Inside each rubber track of a small crane runs a frame made of two opposite halves that meet on the track's centre plane; this is one half. Sizes are from the front idler's axle. The idler is 270 mm across and 25 mm wide. Three roller shafts, 178 mm long, are held by M12 bolts 243, 513 and 783 mm behind and 90 mm below. A drive cover takes M10 bolts 823 and 888 mm behind, at 82 and 20 mm below and 42 mm above. A grease gun must reach the tensioner 348 mm behind and 26 mm above. The belt's lower run lies 135 mm below, and its upper run needs all above 118 mm. Each track carries 18 kN, and the tensioner thrusts with 20 kN. Rollers must come out with the frame in place, in mud. Yearly need: 400.

I fold an L from 6 mm S355: a side wall 190 mm high and a flange reaching 95 mm to the centre plane, where it is welded to its partner. Together they make a channel open below, so mud falls out and, with the belt off, a roller drops free once its two bolts are undone. The wall's inner face is 89 mm from the centre, which suits the 178 mm shafts.

If one roller ever carries the whole 18 kN, each wall takes 9 kN, and an M12 bolt bears with 9,000 / (12 × 6) = 125 MPa.

The flange lies 78 mm above the axle, well under the belt, but the idler rises to 135 mm. A slot 17 mm deep in the seam edge, open at the front, lets the wheel through. The front lower corner is cut back by 40 mm. A rounded window, 30 × 44 mm, admits the grease gun. Everything is laser-cut flat, and one bend finishes it.

The part in build123d (millimetres):

```python
"""Track frame far half.

The idler's axle lies at x = 87, z = 232. X runs rearward from the idler, y from the track's centre plane toward this wall, and z up from the ground.
"""

import math
from build123d import *

CLEAR = {5: 5.5, 6: 6.6, 8: 9, 10: 11, 12: 13.5, 16: 17.5, 20: 22}  # clearance holes
TRACK_FLOOR = 97  # the belt's inner face; the outriggers hold the tread 52 off the ground
ROLLER_R = 45
ROLLERS = [(x, TRACK_FLOOR + ROLLER_R) for x in (330, 600, 870)]
FRAME_X, FRAME_Z, FRAME_HALF, FRAME_T = (25, 1000), (120, 310), 95, 6
COVER_BOLTS = [(x, z) for x in (910, 975) for z in (150, 212, 274)]
YOKE_BACK = 245
BULKHEAD_X = 480
CUT = Mode.SUBTRACT


def closed_face(corners):
    """A face from corners (start, middle of its arc or None, end), with straight lines between them."""
    edges = []
    for (start, middle, end), following in zip(corners, corners[1:] + corners[:1]):
        if middle is not None:
            edges.append(Edge.make_three_point_arc(start, middle, end))
        if (following[0] - end).length > 1e-6:
            edges.append(Edge.make_line(end, following[0]))
    face = Face(Wire(edges))
    return face if face.normal_at().Z > 0 else -face


def outline(points):
    """A polygon through (x, y) or (x, y, corner radius)."""
    corners = []
    for before, here, after in zip(points[-1:] + points[:-1], points, points[1:] + points[:1]):
        p = Vector(*here[:2])
        if len(here) < 3:
            corners.append((p, None, p))
            continue
        a, b = (Vector(*before[:2]) - p).normalized(), (Vector(*after[:2]) - p).normalized()
        half = math.acos(a.dot(b)) / 2
        back = here[2] / math.tan(half)
        corners.append((p + a * back, p + (a + b).normalized() * (here[2] / math.sin(half) - here[2]), p + b * back))
    return closed_face(corners)


def folded(points, t, r):
    """The section of a sheet bent along a polyline: it lies to the left of the line, with inside radii r."""
    p = [Vector(*q) for q in points]
    ways = [(b - a).normalized() for a, b in zip(p, p[1:])]
    lefts = [Vector(-w.Y, w.X) for w in ways]
    near, far = [points[0]], [tuple(p[0] + lefts[0] * t)[:2]]
    for k in range(1, len(p) - 1):
        leftward = ways[k - 1].cross(ways[k]).Z > 0
        q = p[k] + (lefts[k - 1] + lefts[k]) * (t / (1 + lefts[k - 1].dot(lefts[k])))
        near.append((*points[k], r + t * leftward))
        far.append((q.X, q.Y, r + t * (not leftward)))
    return outline([*near, points[-1], tuple(p[-1] + lefts[-1] * t)[:2], *far[::-1]])


def box_face(x, y, r=0):
    return outline([(a, b, r) if r else (a, b) for a, b in ((x[0], y[0]), (x[1], y[0]), (x[1], y[1]), (x[0], y[1]))])


def bores(d, pairs):
    """Holes from point to point in the open part."""
    add([Solid.make_cylinder(d / 2, (Vector(b) - Vector(a)).length, Plane(a, z_dir=Vector(b) - Vector(a))) for a, b in pairs], mode=CUT)


def block(x, y, z, r=0, mode=Mode.ADD):
    """A box between the limits x, y and z, its upright edges rounded by r, added to the open part."""
    extrude(Pos(0, 0, z[0]) * box_face(x, y, r), amount=z[1] - z[0], dir=(0, 0, 1), mode=mode)


def prism_y(face, y, mode=Mode.ADD):
    """A face drawn in x and z, run from y[0] to y[1]."""
    extrude(Plane.XZ.offset(-y[0]) * face, amount=y[1] - y[0], dir=(0, 1, 0), mode=mode)


def prism_x(face, x, mode=Mode.ADD):
    """A face drawn in y and z, run from x[0] to x[1]."""
    extrude(Plane.YZ.offset(x[0]) * face, amount=x[1] - x[0], dir=(1, 0, 0), mode=mode)


def cross_holes(d, *points, reach=200):
    """Holes right through the open part along y, at (x, z)."""
    bores(d, [((x, -reach, z), (x, reach, z)) for x, z in points])


x0 = FRAME_X[0]
with BuildPart() as frame:  # the two halves are welded along the top, under the belt
    prism_x(folded([(FRAME_HALF, FRAME_Z[0]), (FRAME_HALF, FRAME_Z[1]), (0, FRAME_Z[1])], FRAME_T, 12), FRAME_X)
    block((x0 - 20, YOKE_BACK - 15), (-17, 17), (FRAME_Z[1] - 10, FRAME_Z[1] + 1), 8, CUT)
    prism_y(outline([(x0, FRAME_Z[0]), (x0 + 40, FRAME_Z[0]), (x0, FRAME_Z[0] + 40)]), (-100, 100), CUT)
    prism_y(box_face((BULKHEAD_X - 60, BULKHEAD_X - 30), (236, 280), 14), (-100, 100), CUT)  # the grease gun reaches the tensioner here
    cross_holes(CLEAR[12], *ROLLERS)
    cross_holes(CLEAR[10], *COVER_BOLTS)

result = frame.part
```
